The stem of a lawn robot's castor, stainless steel 7.93 mm across, must turn freely and drop 3 mm when the robot is lifted. Heights count from the deck's underside: the deck is 5 mm thick with a 10.1 mm hole and M3 screws from above at 14 mm to each side; with the wheel on the ground, the stem's top and its 10 mm screw head stand at +30, and a 40 mm disc on the stem must stop 0.8 mm under a lift sensor whose face is at −3. That sensor stands 17 mm ahead of the stem with a nut 8 mm across flats, a knock of 100 N strikes the wheel's axle at −32, and one piece a year has to run without grease in dust and dew.

A dry steel stem wants a bearing metal that doesn't rust, so this is a bush turned from brass, reamed to 8 mm and nickel plated outside.

It ends at +27, which leaves the stem's head its 3 mm to fall. Below, a 3 mm flange lies against the deck, level with the sensor's face. A 12 mm collar stands 0.8 mm further down and carries the stem's disc, so the turned part itself sets the sensor's gap.

The flange is 38 mm across for the two tapped M3 holes, but milled to 22 mm wide, which clears the sensor's nut by more than 1 mm.

The stem is guided over 30.3 mm, since the bore's lead-in takes 0.5 mm of the bush's 30.8. The knock acts 28.7 mm below the guide and loads the bush's top with 100 x 28.7 / 30.3 = 95 N. At the flange, 27 mm lower, the 10 mm tube with its 1 mm wall sees about 44 MPa, which brass bears.

The model, in CadQuery:

```python
"""Castor stud. The stem's bush. z = 0 is the top of its flange, which lies under the plate."""

import cadquery as cq

PLATE_T = 5
LEAD_IN = 0.5
STUD_D = 10
STUD_L = 27
CASTOR_DROP, STEM_HEAD_T = 3, 2  # STUD_L counts from the deck's top to the top of the stem's screw head, which stands the drop above this bush
STUD_BORE = 8
STUD_TOP = PLATE_T + STUD_L - STEM_HEAD_T - CASTOR_DROP  # above its flange
FLANGE_D, FLANGE_W, FLANGE_T, FLANGE_SCREW_R = 38, 22, 3, 14
THRUST_D, SENSOR_GAP = 12, 0.8


bore, r, thrust = STUD_BORE / 2, STUD_D / 2, -FLANGE_T - SENSOR_GAP
stud = (
    cq.Workplane("XZ")
    .polyline([(bore + LEAD_IN, thrust), (THRUST_D / 2, thrust), (THRUST_D / 2, -FLANGE_T), (FLANGE_D / 2, -FLANGE_T), (FLANGE_D / 2, 0), (r, 0),
               (r, STUD_TOP - 0.3), (r - 0.3, STUD_TOP), (bore, STUD_TOP), (bore, thrust + LEAD_IN)])
    .close()
    .revolve(360, (0, 0, 0), (0, 1, 0))
    .intersect(cq.Workplane("XY").box(2 * FLANGE_D, FLANGE_W, 4 * STUD_TOP))
    .copyWorkplane(cq.Workplane("XY"))
    .pushPoints([(FLANGE_SCREW_R, 0), (-FLANGE_SCREW_R, 0)])
    .hole(3)  # M3
)

result = stud
```
